The crank arm of a dividing head slides on its shaft to reach different circles of holes, and an M6 screw in the shaft's end, with a 10 mm head, clamps it at each setting through this part. The arm has a 10 mm wide slot along its middle and a flat outer face 22.9 mm wide, and the shaft ends 0.5 mm below that face. Cranking torque passes through flats on the shaft, but the hand also pushes sideways on a grip 34 mm in front of the arm, with up to 74 N, which tries to tip the arm; the screw is slackened often, with oily hands, and 1,500 sets are built a year.

A 10 mm screw head over a 10 mm slot has nothing to bear on, so this part has to bridge the slot.

I make it 21 mm in diameter. It then rests on 5.5 mm of the arm at each side of the slot and stays within the 22.9 mm face. A standard M6 washer of 12 mm would rest on only 1 mm at each side, a poor hold against the tipping moment of 74 N x 0.034 m = 2.5 Nm.

The thickness is 4 mm, to keep it from dishing into the slot under the screw. Its underside is plain and flat: the shaft stops 0.5 mm short, so the whole clamping force goes into the arm.

The hole is 6.6 mm, the usual clearance for M6. The outer rim has a 1 mm chamfer, since fingers work beside it. It is turned from free-cutting steel bar and blackened.

CAD program (FreeCAD, mm):

```python
"""Crank washer."""

import FreeCAD as App
import Part
from FreeCAD import Vector

CLEAR = {4: 4.5, 5: 5.5, 6: 6.6, 10: 11}
WASHER_D, WASHER_T = 21, 4

washer = Part.makeCylinder(WASHER_D / 2, WASHER_T)
top_edge = [e for e in washer.Edges if e.CenterOfMass.z > WASHER_T - 0.01]
washer = washer.makeChamfer(1, top_edge)
washer = washer.cut(Part.makeCylinder(CLEAR[6] / 2, WASHER_T + 2, Vector(0, 0, -1)))

result = washer
Part.show(result)
```
